A hood for the front of a survey drone. It covers a small camera and range sensor and their cables. Datum: the top face of the base plate, on the centreline; forward is -y, measured from the drone's centre.
- The plate is 64 mm wide and ends at y = -227, with 5 mm corners cut off.
- Screws come up through the 2 mm plate at x = ±26, y = -170: tapping screws, 2.9 x 9.5 mm.
- The sensor module is 28 mm wide and 23 mm high, and its front face is at y = -224. Its two eyes, 6 mm across, look forward at x = ±6, z = 15.
- Behind, the body's main cover begins at y = -155 and must lift off freely. Just under it, from z = 35 to 37, the body's upper plate reaches forward to y = -156. Cables arrive from there at about z = 17.
- No structural load, only wind, rain and handling.
- 60 a year, with changes likely after the first flights.

There is hardly any load, and the sensor may well change, so I print the hood in PA12 powder: no tool, and a new eye pattern costs only a new file.

It is a 2 mm shell, open below and behind, as wide as the plate and with the same cut corners. The front wall's inner face lies at y = -225, 1 mm clear of the module. Two 7 mm holes give the eyes half a millimetre all round. The roof falls from 44 mm at the back to 31 mm at the tip, above the 23 mm module.

The back edge stops at y = -156.5, which leaves 1.5 mm for the main cover to lift past and 0.5 mm to the edge of the upper plate. Near the back, two blocks 14 mm high grow out of the side walls with 2.3 mm holes, 11 mm deep. The tapping screws reach 7.5 mm into them, so no inserts are needed.

The model, in build123d:

```python
"""Nose."""

from build123d import *

TONGUE_Y = -227
NOSE_BACK, NOSE_ROOT, NOSE_TIP = -156.5, (32, 44), (32, 31)  # half width and height
NOSE_WALL, NOSE_CHAMFER = 2, 5
NOSE_SCREWS = [(-26, -170), (26, -170)]
EYE_X, EYE_H, EYE_D = 6, 15, 7
UP = (Align.CENTER, Align.CENTER, Align.MIN)
CUT = Mode.SUBTRACT
Y = Vector(0, 1, 0)
END = Plane.YZ  # sketches of y and z; it faces +x


def facing(at, way):
    """A place whose z points that way."""
    return Plane(origin=at, z_dir=way).location


def rod(d, z0, z1, mode=Mode.ADD):
    with Locations((0, 0, z0)):
        Cylinder(d / 2, z1 - z0, align=UP, mode=mode)


def slab(x0, x1, y0, y1, z0, z1, mode=Mode.ADD):
    with Locations((x0, y0, z0)):
        Box(x1 - x0, y1 - y0, z1 - z0, align=Align.MIN, mode=mode)


def nose_form(inset):
    with BuildPart() as form:
        with BuildSketch(END):
            Polygon((TONGUE_Y + inset, 0), (NOSE_BACK, 0), (NOSE_BACK, NOSE_ROOT[1] - inset), (TONGUE_Y + 22, NOSE_TIP[1] + 2 - inset), (TONGUE_Y + inset, NOSE_TIP[1] - inset), align=None)
        extrude(amount=NOSE_TIP[0] - inset, both=True)
        chamfer(form.edges().filter_by(Axis.Z).group_by(Axis.Y)[0], NOSE_CHAMFER - 0.6 * inset)
    return form.part


outside, inside = nose_form(0), nose_form(NOSE_WALL)
with BuildPart() as nose:
    add(outside)
    add(inside, mode=CUT)
    for x, y in NOSE_SCREWS:
        with Locations((x, y)):
            slab(-4.5, 4.5, -4, 4, 0, 14)
            rod(2.3, 0, 11, CUT)
    with Locations(*[facing((x, TONGUE_Y, EYE_H), Y) for x in (-EYE_X, EYE_X)]):
        rod(EYE_D, 0, NOSE_WALL, CUT)

result = nose.part
```
